A welded steel rack stands on four legs and is carried about by a robot that drives in beneath it. The rack is powder-coated after welding. Design one leg; 1,200 are needed a year.

Heights from the floor:
- The foot is a steel plate, 60 x 72 mm, up to 4 mm.
- The top frame is 32 mm square tube with a 1.5 mm wall; its underside is at 333 mm.
- A side rail of the same tube meets the leg with its middle at 143 mm, from the rack's long direction. It has a 3 mm vent of its own in its underside.

Loads: rack and goods weigh 300 kg. On an uneven floor two diagonal legs carry it all, up to 1.7 kN on one. While the rack is carried, the foot may be knocked with 200 N across the rack, where no rail helps.

Any hollow that welding would close needs a way out for its air. Indoor use.

The leg spans from 4 to 333 mm, so it is 329 mm of 32 mm square tube, sawn square at both ends. The frame's own tube fits: its faces line up at the corner, and equal walls weld without burning through.

Standing load is no issue: 1.7 kN on about 180 mm² is 9 MPa. The sideways knock is worse. With the foot free, 200 N acts 333 mm below the frame and gives 67 N m; on a section modulus of 1,730 mm³ that is 39 MPa, far below what S235 stands. A 1.5 mm wall is therefore enough.

One 3 mm vent lies 190 mm from the top end, at 143 mm above the floor, in the face where the rail joins. It opens into the rail, so welding gas escapes through the rail's own vent and the hole stays hidden. It is the leg's only feature besides its length. The leg is coated together with the finished rack.

The model, in CadQuery:

```python
"""Rack leg. It lies along x, about its middle: +x is up, the floor is at x = -168.5, and the rail joins the -z face."""

import cadquery as cq

RACK_H = 365
TUBE, TUBE_WALL, TUBE_R = 32, 1.5, 2
RAIL_Z = 143
FOOT_T = 4
VENT_D = 3
LEG_L = RACK_H - TUBE - FOOT_T
LEG_VENT_AT = RACK_H - TUBE - RAIL_Z  # opens into the rail
length = LEG_L
vent = LEG_VENT_AT

bore = (
    cq.Workplane("XY")
    .box(length, TUBE - 2 * TUBE_WALL, TUBE - 2 * TUBE_WALL)
    .edges("|X")
    .fillet(TUBE_R - TUBE_WALL)
)
vent_hole = (
    cq.Workplane("XY", origin=(length / 2 - vent, 0, -TUBE / 2))
    .circle(VENT_D / 2)
    .extrude(2 * TUBE_WALL, both=True)
)
tube = (
    cq.Workplane("XY")
    .box(length, TUBE, TUBE)
    .edges("|X")
    .fillet(TUBE_R)
    .cut(bore)
    .cut(vent_hole)
)

result = tube
```
